On a sprung slide in a pool cleaner, this roller follows an acetal cam that turns once a minute, pressed on it with up to about 50 N. It turns on a 3 mm steel pin in a fork whose cheeks are 8.6 mm apart. The cam's edge is 8 mm wide, grows by 0.6 degrees a side from one face to the other, and has hollow corners of 5.1 mm radius that the roller must follow; everything runs in pool water without grease, and 40,000 are needed a year.

The larger the roller, the more easily it turns on its pin, but it must still reach into the cam's 5.1 mm corners. It is therefore 10 mm across.

The cam's edge leans by 0.6 degrees. A straight roller would touch it only at one end, so the tread has the same taper the other way round and the two meet along the full 8 mm. The taper is also the draft that the mould needs. The roller must go in with its wide end at the narrow face of the cam. The ends differ by only 0.17 mm across, too little to see, so the wide end face has a dimple 1.5 mm across and 0.3 mm deep, midway between bore and tread. When the roller is put into the fork, the dimple faces the side from which the pin is pushed in.

On the pin, 50 N make 2.1 MPa (50 / (3 x 8)), which is low for acetal at a few turns a minute in water. The bore is 3.2 mm and runs freely; 0.6 mm of side play keeps the end faces from binding. The piece is moulded and gated in the dimple, so no gate mark runs over the cam or rubs on the fork.

The model, in FreeCAD:

```python
"""Cam roller."""

import math
import FreeCAD as App
import Part
from FreeCAD import Vector

DRAFT = 0.6
RUN = 0.2  # running clearance, on the diameter
HINGE_D = 3
FACE = 8
CAM_ROLLER_D = 10
DIMPLE_D, DIMPLE_DEPTH = 1.5, 0.3  # marks the wide end, and takes the gate


def slope(length, angle=DRAFT):
    return abs(length) * math.tan(math.radians(angle))


profile = Part.makePolygon([
    Vector((HINGE_D + RUN) / 2, 0, 0),
    Vector(CAM_ROLLER_D / 2, 0, 0),
    Vector(CAM_ROLLER_D / 2 - slope(FACE), 0, FACE),
    Vector((HINGE_D + RUN) / 2, 0, FACE),
    Vector((HINGE_D + RUN) / 2, 0, 0),
])
roller = Part.Face(profile).revolve(Vector(0, 0, 0), Vector(0, 0, 1), 360)

# dimple in the wide end face, midway between bore and tread
dimple = Part.makeCone(DIMPLE_D / 2, DIMPLE_D / 2 - slope(DIMPLE_DEPTH, 30), DIMPLE_DEPTH,
                       Vector((HINGE_D + RUN + CAM_ROLLER_D) / 4, 0, 0))
roller = roller.cut(dimple)

result = roller
Part.show(result)
```
